A round holding magnet, 20 mm in diameter and 22 mm long, slides in a bore, and an M4 screw in its back sets its depth. Turning that screw with 0.5 N m must not spin the magnet, whose housing can't be altered. The bore has a keyway along the magnet, 5.6 mm wide and reaching 13.6 mm from the axis. It ends 6.6 mm behind the magnet's back, and a silicone washer of 10 mm diameter must fit in there, squeezed to 3.6 mm. Design what stops the rotation; two pieces a year, and nothing gets warm.

Since the magnet can't be cut, the key is bonded to it. A 3 mm disc covers the back, which is what remains of 6.6 mm after the washer. From its edge a key 5 mm wide runs 13 mm forwards along the magnet's side, standing out to 13 mm radius, with 0.3 mm of play on each flank.

At a mean radius of 11.5 mm, 0.5 N m is 43 N on the key, about 1 MPa on its flank. The disc gives the epoxy some 300 mm², so even without the side bond the glue sees only 0.3 MPa in shear.

Solid PLA does for that. Printed on the disc with the key upwards, it needs no support. A 4.5 mm hole lets the setting screw through.

The model, in build123d:

```python
"""Magnet key. Its disc lies on the magnet's back, at z = 0, and its key along the magnet's side."""

from build123d import *

CLEAR = {2.5: 2.9, 3: 3.4, 4: 4.5, 5: 5.5, 6: 6.6}
MAGNET_D = 20
KEY_W, KEY_H, KEY_L, KEY_BACK = 5, 3, 13, 3  # a key, bonded to the magnet, slides in the bore's keyway and takes the setting screw's torque
CUT = Mode.SUBTRACT
UP = (Align.CENTER, Align.CENTER, Align.MIN)


def about(width, middle=0):
    """The span of that width."""
    return (middle - width / 2, middle + width / 2)


def block(x, y, z, mode=Mode.ADD):
    with Locations((sum(x) / 2, sum(y) / 2, sum(z) / 2)):
        Box(abs(x[1] - x[0]), abs(y[1] - y[0]), abs(z[1] - z[0]), mode=mode)


def posts(d, points, span, mode=Mode.ADD):
    with Locations(*[(x, y, min(span)) for x, y in points]):
        Cylinder(d / 2, abs(span[1] - span[0]), align=UP, mode=mode)


def holes(d, points, span):
    posts(d, points, span, CUT)


r = MAGNET_D / 2
with BuildPart() as key:
    Cylinder(r, KEY_BACK, align=UP)
    block((-r - KEY_H, 0), about(KEY_W), (-KEY_L, KEY_BACK))
    holes(MAGNET_D + 0.2, [(0, 0)], (-KEY_L, 0))
    holes(CLEAR[4], [(0, 0)], (0, KEY_BACK))

result = key.part
```
